On our folding propeller, two blades turn on posts that point down from the hub. Something has to close the posts' ends and keep the blades on.

Take the hub's centre as datum. The posts stand at 21 mm to either side, are 7.95 mm across, end level with each other and have M3 threads in their ends. A wave washer, 14 mm outside, sits round the end of each post and pushes with 25 N; the piece is its seat. In flight, thrust presses the blades up against the hub, so only the washers and the blades' own weight bear on this piece.

The two screws that hold the hub to the motor sit 10 mm from the centre, square to the line of the posts. Their heads are 5.5 mm across and must go in and out past the piece with the propeller assembled. It spins at up to 4,500 rpm in spray. 400 a year.

One flat strap across both posts does the job and stays balanced about the centre. It has round ends, 42 mm between hole centres, and two 3.4 mm holes for the M3 screws.

The hub screws decide the width. Their heads begin 10 - 2.75 = 7.25 mm from the middle, so a 13 mm strap passes each with 0.75 mm to spare. It still covers nearly all of the 14 mm washers.

The load is small: 25 N a side, taken close to a screw. A 1.5 mm sheet of 7075-T6 is ample and adds little spinning mass.

The outline and holes are laser-cut in one go, with no tool to pay for. Tumbling takes off the burrs, which would otherwise scrape the wave washers, and anodising protects the strap against spray.

The model, in FreeCAD:

```python
"""Hub strap."""

import FreeCAD as App
import Part
from FreeCAD import Vector

M3_CLEAR = 3.4
PIVOT_X = 21
STRAP_T = 1.5
STRAP_W = 13


def post(d, low, high, at=((0, 0),)):
    """Round bosses along z, or holes if they cut."""
    return [Part.makeCylinder(d / 2, high - low, Vector(x, y, low)) for x, y in at]


def pair(x):
    return [(-x, 0), (x, 0)]


r = STRAP_W / 2
outline = Part.Wire([
    Part.LineSegment(Vector(-PIVOT_X, -r, 0), Vector(PIVOT_X, -r, 0)).toShape(),
    Part.Arc(Vector(PIVOT_X, -r, 0), Vector(PIVOT_X + r, 0, 0), Vector(PIVOT_X, r, 0)).toShape(),
    Part.LineSegment(Vector(PIVOT_X, r, 0), Vector(-PIVOT_X, r, 0)).toShape(),
    Part.Arc(Vector(-PIVOT_X, r, 0), Vector(-PIVOT_X - r, 0, 0), Vector(-PIVOT_X, -r, 0)).toShape(),
])
strap = Part.Face(outline).extrude(Vector(0, 0, STRAP_T))
strap = strap.cut(post(M3_CLEAR, 0, STRAP_T, pair(PIVOT_X)))

result = strap
Part.show(result)
```
